- Base of a small humanoid's torso. It joins the frame to the waist motor and holds the main switch.
- Datum: the waist axis at the motor horn's face; forward and up are positive.
- Horn: 7.95 mm spigot, eight M2 holes on a 14 mm circle, 2.5 N m peak.
- A slide ring 44 mm across runs against the underside.
- Side walls: inner faces 54 mm to either side. Their M2 screws are 8.5 mm up, 26 mm forward and 15 mm back.
- Chest plate: rear face 51 mm forward, one M2 screw in the middle, 12 mm up.
- Switch: faces backward 28 mm behind the axis, centred 15 mm up. Cut-out 19.2 × 13 mm, for panels of 0.8 to 2.5 mm.
- A receiver of 26 × 30 mm and a gyro of 16 × 20 mm stand on it, beside the horn.
- Battery tray above: underside 25.5 mm up, side flanges down to 15.5 mm.
- Carries 17 N from above.
- One a year.

The walls, the chest plate and the switch all need upright faces, so I fold these from one sheet of 2 mm 5052 with four bends. Side flanges 13 mm high take the walls, a 12 mm wide tab takes the chest plate, and a panel 32 mm wide and 25 mm high takes the switch. Two millimetres is thick enough to tap M2 and still within the switch's panel range. Its cut-out is made 19.4 mm long for this thickness.

The underside stays flat past the 22 mm radius of the slide ring; the nearest bend starts 24 mm behind the axis. The waist torque loads each of the eight horn screws with 2.5 / (8 × 0.007) = 45 N.

The blank is laser cut. The spigot's seat is reamed and the flanges are tapped after bending, so that the holes sit where the walls need them.

The model, in build123d:

```python
"""Torso floor, drawn at its height in the robot: the horn's face is at z = 341, and y points backward."""

import math
from build123d import *

X, Y, Z = Vector(1, 0, 0), Vector(0, 1, 0), Vector(0, 0, 1)  # the robot's left, back and up
THICK = 2
M2 = 2
M2_CLEAR = 2.4
SERVO_H = 29
FACE = SERVO_H / 2
HORN_PCD = 14
HORN = FACE + 5  # the horn's face, from the middle of the motor
RING = [(HORN_PCD / 2 * math.cos(math.radians(a)), HORN_PCD / 2 * math.sin(math.radians(a))) for a in range(0, 360, 45)]
BEARING_D = 8
SEAT_D = BEARING_D
LEG_RISE = 27
LINK = 105
KNEE_GAP = 36
ANKLE_Z = THICK + LEG_RISE
KNEE_Z = ANKLE_Z + LINK + KNEE_GAP / 2
HIP_Z = KNEE_Z + KNEE_GAP / 2 + LINK
PELVIS_Z = HIP_Z + LEG_RISE + HORN
FLOOR_Z = PELVIS_Z + HORN
WALL = 54
CHEST = -51
BELLY = -33
BACK = 28
FRAME_FLANGE, FRAME_SCREW, TAB_W = 13, 8.5, 12
FLOOR_SCREWS = [(y, FLOOR_Z + FRAME_SCREW) for y in (-26, 15)]
CHEST_FOOT_SCREW = 353
TRAY_Z = 366.5
SWITCH_Z = FLOOR_Z + 15
ROCKER_SWITCH_CUT_L = 19.2  # cut-out length
ROCKER_SWITCH_CUT_W = 13  # cut-out width
LOW = (Align.CENTER, Align.MIN)


def plane(origin, x, y):
    return Plane(Vector(origin), x_dir=x, z_dir=x.cross(y))


def u_section(on, width, height, t, r=None):
    """A U of sheet, width over its legs: the outside of its base lies on the x axis of the plane."""
    r = r or t
    with BuildSketch(on) as section:
        RectangleRounded(width, 2 * height, r + t, align=LOW)
        with Locations((0, t)):
            RectangleRounded(width - 2 * t, 2 * height, r, align=LOW, mode=Mode.SUBTRACT)
        Rectangle(width, height, align=LOW, mode=Mode.INTERSECT)
    return section.sketch


def l_section(on, height, t):
    """One bend and its leg: the origin is the outside corner, the flat comes from -x and the leg rises along y."""
    with BuildSketch(on) as section:
        with Locations((-2 * t, 2 * t)):
            Circle(2 * t)
            Circle(t, mode=Mode.SUBTRACT)
        Rectangle(2 * t, 2 * t, align=(Align.MAX, Align.MIN), mode=Mode.INTERSECT)
        with Locations((0, 2 * t)):
            Rectangle(t, height - 2 * t, align=(Align.MAX, Align.MIN))
    return section.sketch


def circles(on, *groups):
    """Circles on a plane, from groups of (diameter, places)."""
    with BuildSketch(on) as sketch:
        for d, places in groups:
            with Locations(*places):
                Circle(d / 2)
    return sketch.sketch


def outline(points, radius=0):
    """A polygon with rounded corners; a third number gives a corner a radius of its own."""
    area = sum(a[0] * b[1] - a[1] * b[0] for a, b in zip(points, points[1:] + points[:1]))
    with BuildSketch() as sketch:
        Polygon(*[p[:2] for p in points[::1 if area > 0 else -1]], align=None)
        for p in points:
            if r := p[2] if len(p) > 2 else radius:
                fillet(sketch.vertices().sort_by_distance((*p[:2], 0))[0], r)
    return sketch.sketch


def mirrored(half):
    """The points of an outline that is symmetric about y, from those of its right half."""
    return half + [(-p[0], *p[1:]) for p in half[::-1]]


def horn_seat(screws=RING):
    """Hole groups of a plate that is screwed to a horn."""
    return [(SEAT_D, [(0, 0)]), (M2_CLEAR, screws)]


FRAME_FRONT = CHEST + 2 * THICK  # where the tab for the chest plate starts to bend

rear = BACK - 2 * THICK
with BuildPart() as floor:
    extrude(u_section(plane((0, rear - 2, FLOOR_Z), X, Z), 2 * WALL, FRAME_FLANGE, THICK), rear - 2 - BELLY)
    with BuildSketch(Plane.XY.offset(FLOOR_Z)):
        add(outline(mirrored([(TAB_W / 2, FRAME_FRONT), (TAB_W / 2, FRAME_FRONT + 2), (22, BELLY), (22, rear)])))
    extrude(amount=THICK)
    extrude(l_section(plane((0, CHEST, FLOOR_Z), -Y, Z), CHEST_FOOT_SCREW + 4 - FLOOR_Z, THICK), TAB_W / 2, both=True)
    extrude(l_section(plane((0, BACK, FLOOR_Z), Y, Z), TRAY_Z - 0.5 - FLOOR_Z, THICK), 16, both=True)  # switch panel
    with BuildSketch(Plane.XZ.offset(-BACK)), Locations((0, SWITCH_Z)):
        Rectangle(ROCKER_SWITCH_CUT_L + 0.2, ROCKER_SWITCH_CUT_W)  # 0.2 longer in a panel this thick
    extrude(amount=THICK, mode=Mode.SUBTRACT)
    extrude(circles(Plane.XY.offset(FLOOR_Z), *horn_seat()), THICK, mode=Mode.SUBTRACT)
    extrude(circles(Plane.XZ.offset(-CHEST), (M2, [(0, CHEST_FOOT_SCREW)])), -THICK, mode=Mode.SUBTRACT)
    extrude(circles(Plane.YZ, (M2, FLOOR_SCREWS)), WALL, both=True, mode=Mode.SUBTRACT)

result = floor.part
```
